This piece closes the near side of a warehouse truck's welded chassis and ties the mast to it, with up to 5 kN m in its own plane; 200 are needed a year. With x forward from the mast's back and z up from the floor, it joins an upright (x 0 to 111), a bulkhead (x 111 to 121), a cross wall (x 297 to 303) and level plates at z 25 to 40, 165 to 175 and 330 to 345 mm, while the drive cover's edge runs through (305, 748), (445, 723), (524, 642), (598, 428) and (640, 182). Outside, a guard bar takes M10 screws at x 150 and 220, z 95, and a bumper band (z 28 to 180, its corner starting at x = 613) is held by two at x 590, z 98 and 148, which thread into a 10 mm plate welded inside this piece, and must not ride up on a kerb.

The plate has to be a flat web that welds to mast, walls and level plates, so I laser cut it from 6 mm S235. Even across its 305 mm top edge, 5 kN m gives 5,000,000 / (6 x 305² / 6) = 54 MPa, so a stronger steel gains nothing.

The front edge follows the cover in three arcs through seven points. Below z = 182 it steps back to x = 615, because the bumper's corner curves inward from there. The bottom edge is at z = 25, level with the lowest cross plate.

Guard and bumper get 11 mm clearance holes. An M8 thread at x 596, z 188 takes a screw whose 13 mm head stands 1.5 mm above the band. The band's own M10 screws have at most 1 mm of play in its 11 mm holes, so they stop it first from riding up; the head catches it if they or their holes give way. All holes come from the same laser program; only that one is then tapped, in a jig.

The part in build123d (millimetres):

```python
"""Side plate, drawn flat: x is forward from the mast's back, y is the height above the floor, and z = 0 is the inner face."""

from build123d import *

UP = (0, 0, 1)
CLEAR = {3: 3.4, 4: 4.5, 5: 5.5, 6: 6.6, 8: 9, 10: 11, 12: 13.5, 16: 17.5}
GROUND = 25
SIDE_T, SIDE_TOP = 6, 748
SIDE_EDGE = [(305, SIDE_TOP), (380, 741), (445, 723), (495, 686), (524, 642), (598, 428), (640, 182)]
SIDE_END = 615
GUARD_Z = 95
GUARD_SCREWS = (150, 220)
BUMPER_SCREWS = [(590, 98), (590, 148)]
BUMPER_STOP = (596, 188)  # M8; this screw's head catches the band if a kerb forces it up past its own screws


def holes(diameter, places, depth=None):
    with Locations(*places):
        Hole(diameter / 2, depth)


with BuildPart() as plate:
    with BuildSketch():
        with BuildLine():
            Polyline(SIDE_EDGE[-1], (SIDE_END, SIDE_EDGE[-1][1]), (SIDE_END, GROUND), (0, GROUND), (0, SIDE_TOP), SIDE_EDGE[0])
            for k in (0, 2, 4):
                ThreePointArc(*SIDE_EDGE[k:k + 3])
        make_face()
    extrude(amount=SIDE_T, dir=UP)
    holes(CLEAR[10], BUMPER_SCREWS)
    holes(8, [BUMPER_STOP])
    holes(CLEAR[10], [(x, GUARD_Z) for x in GUARD_SCREWS])

result = plate.part
```
